Behind a golf trolley sits a small wheel that normally hangs clear of the ground and lands only when the trolley tips back. Please design that wheel.

It turns on a steel bush, 10 mm outside and 26 mm long, clamped between two fork legs 26 mm apart. The fork's cross piece is 46 mm from the axle. With the trolley level the axle is 102 mm above the ground, and at least 55 mm must stay free under the wheel. It should still land before the trolley has tipped by 20 degrees; the axle sits 243 mm behind the main axle and 20 mm below it, and the main wheels have a radius of 122 mm.

When it lands it may carry 610 N, standing or rolling slowly on grass and paths. It gets wet and muddy and nobody will grease it. 3,000 a year.

The wheel rolls seldom and slowly, so it needs neither bearing nor tyre. A single polypropylene moulding running on the bush is enough, and it needs no grease.

A diameter of 76 mm leaves 64 mm under the wheel and 8 mm to the fork's cross piece. It lands at about 15 degrees. The width of 24 mm leaves 1 mm to each leg.

The section is an I: a hub about 3 mm thick, a 2.8 mm web in the middle plane and a rim of about 3.5 mm. The mould parts in that plane and both sides are alike. Even walls avoid sink marks.

Because of its draft the bore bears on the bush over roughly the middle half of its width: 610 N on 10 x 12 mm is about 5 MPa, which polypropylene takes at this slow and rare running. Where the web meets the hub it is 610 / (16.8 x 2.8) = 13 MPa even without ribs, which polypropylene takes for short spells. The bore is 10.24 mm in the middle and opens by its draft to both ends.

A plain web is too weak for a load off the middle. A stone 6 mm to one side bends it with 610 x 6 = 3660 Nmm; for a disc held at its hub that is about 3.5 x 3660 / (34.4 x 2.8²) = 47 MPa, and polypropylene yields at about 30 MPa. So eight radial ribs stand on each side of the web, back to back, about 2 mm thick and flush with hub and rim: even one pair alone takes that bending at 3660 / (2 x 24² / 6) = 19 MPa. The direct load adds 610 / (16.8 x 2.8 + 2 x 21.2) = 7 MPa. That makes 26 MPa while the wheel is on the stone, which is below yield, and the neighbouring pairs take a share.

The part in FreeCAD (millimetres):

```python
"""Stabiliser wheel."""

from math import radians, sin, tan
import FreeCAD as App
import Part
from FreeCAD import Vector

TAIL_D, TAIL_W = 76, 24  # stabiliser wheel
BUSH_D = 10
RIBS, RIB_T = 8, 2.2  # on each side of the web; their thickness in the middle plane
DRAFT = 0.6


def slope(height, draft=DRAFT):
    return abs(height) * tan(radians(draft))


def outline(corners):
    """A polygon in the XZ plane; a third number rounds that corner."""
    points = [Vector(corner[0], 0, corner[1]) for corner in corners]
    bends = []
    for i, (x, z, *radius) in enumerate(corners):
        p = points[i]
        if not radius:
            bends.append([p])
            continue
        back = (points[i - 1] - p).normalize()
        ahead = (points[(i + 1) % len(points)] - p).normalize()
        angle = back.getAngle(ahead) / 2
        length = radius[0] / tan(angle)
        middle = p + (back + ahead).normalize() * (radius[0] / sin(angle) - radius[0])
        bends.append([p + back * length, middle, p + ahead * length])
    edges = []
    for i, bend in enumerate(bends):
        edges.append(Part.LineSegment(bends[i - 1][-1], bend[0]).toShape())
        if len(bend) == 3:
            edges.append(Part.Arc(*bend).toShape())
    return Part.Face(Part.Wire(edges))


def turned(profile):
    """A body of revolution about z from corners (radius, z)."""
    return outline(profile).revolve(Vector(0, 0, 0), Vector(0, 0, 1), 360)


half, r, hub = TAIL_W / 2, TAIL_D / 2, BUSH_D / 2 + 0.12
side = [(hub + slope(half), half), (hub + 3, half), (hub + 3.3, 1.4, 1), (r - 3.6, 1.4, 1), (r - 3.4, half), (r - 0.5, half, 1.5)]

# Each rib runs from within the hub's wall into the rim, and thins by the draft toward both faces.
start, end, root, tip = hub + 2, r - 2.5, RIB_T / 2, RIB_T / 2 - slope(half)
section = [(root, 0), (tip, half), (-tip, half), (-root, 0), (-tip, -half), (tip, -half)]
rib = Part.Face(Part.makePolygon([Vector(start, y, z) for y, z in section + section[:1]])).extrude(Vector(end - start, 0, 0))

wheel = turned([(hub, 0)] + [(x, -z, *e) for x, z, *e in side] + [(r, 0)] + side[::-1])
ribs = [rib.rotated(Vector(0, 0, 0), Vector(0, 0, 1), i * 360 / RIBS) for i in range(RIBS)]
wheel = wheel.multiFuse(ribs).removeSplitter()

result = wheel.Solids[0]
Part.show(result)
```
